The tail of a small robot car rides on a swivelling roller. This is the fixed upper part that the swivel turns under; 30,000 a year.

Datum: swivel axis and the part's top face, z up, in mm.
- Above: four posts, 5 across flats, on a 23 x 29 pattern. M3 screws come from below, with heads 5.6 wide and 2.4 high.
- Below: a ring of 14 loose steel balls, 3 in diameter, on a 7 radius, centres at z −4.2. They roll directly on this part.
- The turning fork's top is at z −5.0. It sweeps out to a 20.5 radius, so it passes under the screw heads.
- Centre: a 4 mm rivet holds fork and balls up. Its upset end, 6.6 wide, bears on the upper side.

The floor pushes up with 7 N, 14 from the axis. That puts about 12 N on the balls on one side and 5 N of pull on the rivet.

Balls rolling on it call for steel. One sheet can be bracket and bearing at once, so I press it from 1 mm DC01 and plate it with zinc. For 12 N shared among greased balls it needs no hardening.

The balls' tops are at z −2.7, but a flat sheet's underside would be at −1. So the middle is dished down by 2.4 mm, with a shallow ring groove pressed up into it at 7 mm radius. The groove's sloping sides keep the balls on their circle.

The rim of the dish ends at 14 mm radius, which leaves flat ground for the posts. There the screw heads hang to z −3.4, still 1.6 mm above the fork. The rivet's upset end sits down in the dish, and the dish also stiffens the sheet against the off-centre load.

The outline is 32 x 38 mm, with 3.6 mm holes for the M3 screws.

CAD program (CadQuery, mm):

```python
"""Caster plate."""

from math import atan2, copysign, cos, radians, sin, tan
import cadquery as cq

CASTER_HOLES = (23, 29)
CASTER_HOLE_D = 3.6
PLATE = (32, 38)
PLATE_CORNER = 4.5
STEEL_T = 1
PLATE_DISH, PLATE_DISH_R, PLATE_WAIST, PLATE_WAIST_R, PLATE_BLEND = 2.4, (10.6, 14), 1.8, 22, 8
RACE_R = 7
RACE_HALF_W = 2
RACE_SLOPE = 25
RACE_BEND = 2.1
RIVET_D = 4
PUNCH_PLAY = 0.15
RACE_APEX = RACE_HALF_W * tan(radians(RACE_SLOPE))


def above_and_below(x, y):
    return (x, y), (x, -y)


def pressed_section(points, thickness=STEEL_T):
    """The section of a round pressing, from points (r, z) on its middle line."""
    half = thickness / 2
    lower, upper = [], []
    for (r0, z0), (r1, z1), (r2, z2) in zip(points, points[1:], points[2:]):
        a, b = atan2(z1 - z0, r1 - r0), atan2(z2 - z1, r2 - r1)
        bend = copysign(RACE_BEND, b - a)
        run = bend * tan((b - a) / 2)
        r = r1 - run * cos(a) - bend * sin(a)  # centre of the bend
        z = z1 - run * sin(a) + bend * cos(a)
        for side, arcs in ((-half, lower), (half, upper)):
            arcs.append([(r + (bend - side) * sin(t), z - (bend - side) * cos(t)) for t in (a, (a + b) / 2, b)])

    (r_start, z_start), (r_end, z_end) = points[0], points[-1]
    section = cq.Workplane("XZ").moveTo(r_start, z_start - half)
    for start, middle, end in lower:
        section = section.lineTo(*start).threePointArc(middle, end)
    section = section.lineTo(r_end, z_end - half).lineTo(r_end, z_end + half)
    for start, middle, end in reversed(upper):
        section = section.lineTo(*end).threePointArc(middle, start)
    return section.lineTo(r_start, z_start + half).close()


def race_line(z, way):
    return [(0, z), (RACE_R - RACE_HALF_W, z), (RACE_R, z + way * RACE_APEX), (RACE_R + RACE_HALF_W, z)]


def plate_form():
    """The dished sheet that the caster plate is trimmed from."""
    flat, low = -STEEL_T / 2, -STEEL_T / 2 - PLATE_DISH
    points = [*race_line(low, 1), (PLATE_DISH_R[0], low), (PLATE_DISH_R[1], flat), (PLATE[1], flat)]
    return pressed_section(points).revolve(360, (0, 0, 0), (0, 1, 0))


# the short sides are drawn in between the holes
waists = (
    cq.Workplane("XY")
    .pushPoints(above_and_below(0, PLATE[1] / 2 - PLATE_WAIST + PLATE_WAIST_R))
    .circle(PLATE_WAIST_R)
    .extrude(2 * PLATE_DISH, both=True)
)
plan = (
    cq.Workplane("XY")
    .box(*PLATE, 4 * PLATE_DISH)
    .edges("|Z")
    .fillet(PLATE_CORNER)
    .cut(waists)
    .edges("|Z")
    .filter(lambda e: abs(e.Center().x) < PLATE[0] / 2 - PLATE_CORNER - 1)
    .fillet(PLATE_BLEND)
    .faces(">Z")
    .workplane(origin=(0, 0, 0))
    .hole(RIVET_D + PUNCH_PLAY)
    .faces(">Z")
    .workplane(origin=(0, 0, 0))
    .rarray(*CASTER_HOLES, 2, 2)
    .hole(CASTER_HOLE_D)
)

result = plate_form().intersect(plan)
```
